This insulating block carries five sprung contacts through a switch box's floor into a 480 V busway outlet: 2,000 a year, indoors, with a 25 kA fault test. The 1.5 mm floor has a 55 x 147 opening with M4 threads at 20 and 81 from its centre; the outlet's 54 x 146 face lies 11 below the floor, its tabs stand at 28 pitch with open space between them, and a guide pin's nut leaves 33 mm from the tab row on one side. Each contact is 16 along the bus and 19 across, reaches 45 down, and hangs on 1.5 thick ears, 7 wide, ending 14 and 18 from its centre (the middle three face the other way); a cap, slotted for barriers between them and flat below but for a boss 6 deep over the earth contact, holds them down, they must float 2.5 along the bus and 1.5 across, and the end one, earth, must make 5 before the rest.

The block has to insulate, stay stiff when warm and hold many small pockets, so it is compression moulded in BMC. Apart from the screw holes, every wall has 1 degree of draft, and there are no undercuts, so a plain two-part mould serves.

- **Fit.** A 62 x 178 flange, 6 thick, rests on the floor and takes the four screws. The block reaches down 12.5 mm to meet the outlet's face.
- **Contacts.** Seats 1.7 deep leave the 1.5 mm ears 0.2 of play under the cap, and at the top are longer and wider than the ears by the float and 0.3 more. Draft takes 0.27 of that by the floor of the earth's deep seat: 8.5 wide at the top, it would leave the 7 mm ears 1.23 across, not 1.5. At 8.8 it leaves them 1.53, and 2.53 along the bus. The earth's seat is 6 mm deeper, so earth leads by at least 5.8.
- **Barriers.** Six fins, 4 thick and 50 long, stand beside the contacts. They reach 28 mm below the face, 1 mm past the phase contacts' tips, and 22 above the flange.
- **Coring.** Pockets 8 deep in the lower face leave upright walls of about 4 to 6.5 mm instead of thick lumps. Above them 10.5 mm stays solid, but only 2.8 under the earth's seat.

Whether the fins survive 25 kA must be tested.

CAD program (CadQuery, mm):

```python
"""Stab base."""

import cadquery as cq

SHEET = 1.5
CLEAR = {4: 4.5, 5: 5.5, 6: 6.6}  # clearance holes
RAIL_SEAT = 11
PLAY = 0.2
STAB_PITCH = 28
EARTH_LEAD = 6
DRAFT = 1
JAW_FLOAT, JAW_CENTRING = 2.5, 1.5  # along the bus, and across: sliding and rocking in its seat, a jaw centres on a tab that is 1.7 off
STAB_Y = [k * STAB_PITCH for k in (-2, -1, 0, 1, 2)]  # neutral, C, B, A, earth
STAB_AT = list(zip((1, -1, -1, -1, 1), STAB_Y))  # the middle three, the phases, face the other way
JAW_T = 1.5
JAW_W = 16
JAW_EAR_W = 7
JAW_EAR = 14
JAW_TAB = 18
SEAT_EASE = 0.3  # draft takes 0.27 from the earth's seat by its floor
BLOCK_L = 54
BLOCK_W = 146
FLANGE_L = 62
FLANGE_W = 178
FLANGE_T = 6
FIN_L, FIN_T, FIN_DOWN, FIN_UP, POCKET_W = 50, 4, 28, 22, 21.5
STAB_SCREWS = [(x, y) for x in (-20, 20) for y in (-81, 81)]


def rounded_rect(length, width, radius):
    return cq.Sketch().rect(length, width).vertices().fillet(radius)


def stab_plate(t):
    return (
        cq.Workplane("XY", origin=(0, 0, t))
        .placeSketch(rounded_rect(FLANGE_L, FLANGE_W, 5))
        .extrude(-t, taper=DRAFT)
        .pushPoints(STAB_SCREWS)
        .hole(CLEAR[4])
    )


face, seat = -SHEET - RAIL_SEAT, JAW_T + PLAY

# its face meets the insulator of the busway's outlet
block = (
    cq.Workplane("XY")
    .placeSketch(rounded_rect(BLOCK_L, BLOCK_W, 2))
    .extrude(face, taper=DRAFT)
)
base = stab_plate(FLANGE_T).union(block)

for z, height in ((face, -FIN_DOWN), (FLANGE_T, FIN_UP)):  # barriers beside every jaw
    fins = (
        cq.Workplane("XY", origin=(0, 0, z))
        .rarray(1, STAB_PITCH, 1, 6)
        .placeSketch(rounded_rect(FIN_L, FIN_T, 1.5))
        .extrude(height, taper=DRAFT)
    )
    base = base.union(fins)

pockets = (
    cq.Workplane("XY", origin=(0, 0, FLANGE_T))
    .rarray(1, STAB_PITCH, 1, 5)
    .rect(JAW_W + JAW_FLOAT + 1, POCKET_W)
    .extrude(face - FLANGE_T, taper=DRAFT)
)
base = base.cut(pockets)

for side, y in STAB_AT:  # seats for the ears; the earth's is deeper, so that it makes first
    depth = seat + EARTH_LEAD * (y == STAB_Y[-1])
    ears = (
        cq.Workplane("XY", origin=(side * (JAW_TAB - JAW_EAR) / 2, y, FLANGE_T))
        .rect(JAW_TAB + JAW_EAR + JAW_FLOAT + SEAT_EASE, JAW_EAR_W + JAW_CENTRING + SEAT_EASE)
        .extrude(-depth, taper=DRAFT)
    )
    base = base.cut(ears)

coring = (
    cq.Workplane("XY", origin=(0, 0, face))
    .rarray(37, STAB_PITCH, 2, 5)
    .placeSketch(rounded_rect(9, POCKET_W, 2))
    .extrude(8, taper=DRAFT)
)
base = base.cut(coring)

result = base
```
